Four of these hold each driven wheel of a transplanter together, eight a machine and 1,200 a year. Each runs radially in the wheel's middle plane from a round hub of 60 mm diameter to a rim of 27 mm round tube, whose centreline lies 350 mm from the axle. A flat gusset supports its side out to radius 130 mm. The wheel passes 560 N m, shared by the four, and the ground, at radius 400 mm, may push sideways with 0.5 kN on a slope, at worst through one spoke. Mud and fertiliser surround it.

Bending just outside the gusset sizes this piece. Drive gives 560 / 0.35 / 4 = 400 N at the rim, or 88 N m over the 220 mm to the tube's centreline. The side push gives 500 N × 270 mm = 135 N m. Together they make 161 N m.

A solid 22 mm bar (1,045 mm³) takes that at 154 MPa. A 16 mm bar would see 400 MPa, beyond S235's yield.

The bar is sawn to 311 mm, and its outer end gets a 27 mm cross notch that fits the rim tube. The notch locates the spoke in the welding jig and gives a long seam. The inner end stays square; on the round hub it leaves about 2 mm at the edges, which the weld fills.

CAD program (FreeCAD, mm):

```python
"""Rear spoke. z runs outward from the hub's surface, 30 mm from the axle."""

import FreeCAD as App
import Part
from FreeCAD import Vector

REAR_R = 400
RIM_D = 27
LUG_H = 22
TYRE_H = 29
SPOKE_D = 22


def across(z, d, span):
    """A cross hole through the z axis."""
    return Part.makeCylinder(d / 2, span, Vector(span / 2, 0, z), Vector(-1, 0, 0))


def rim_radius(r):
    return r - LUG_H - TYRE_H + 1


def spoke(r, hub):
    """Its outer end is notched for the rim."""
    reach = rim_radius(r) - hub / 2
    return Part.makeCylinder(SPOKE_D / 2, reach - 9).cut(across(reach, RIM_D, 30))


def make_rear_spoke():
    return spoke(REAR_R, 60)


result = make_rear_spoke()
Part.show(result)
```
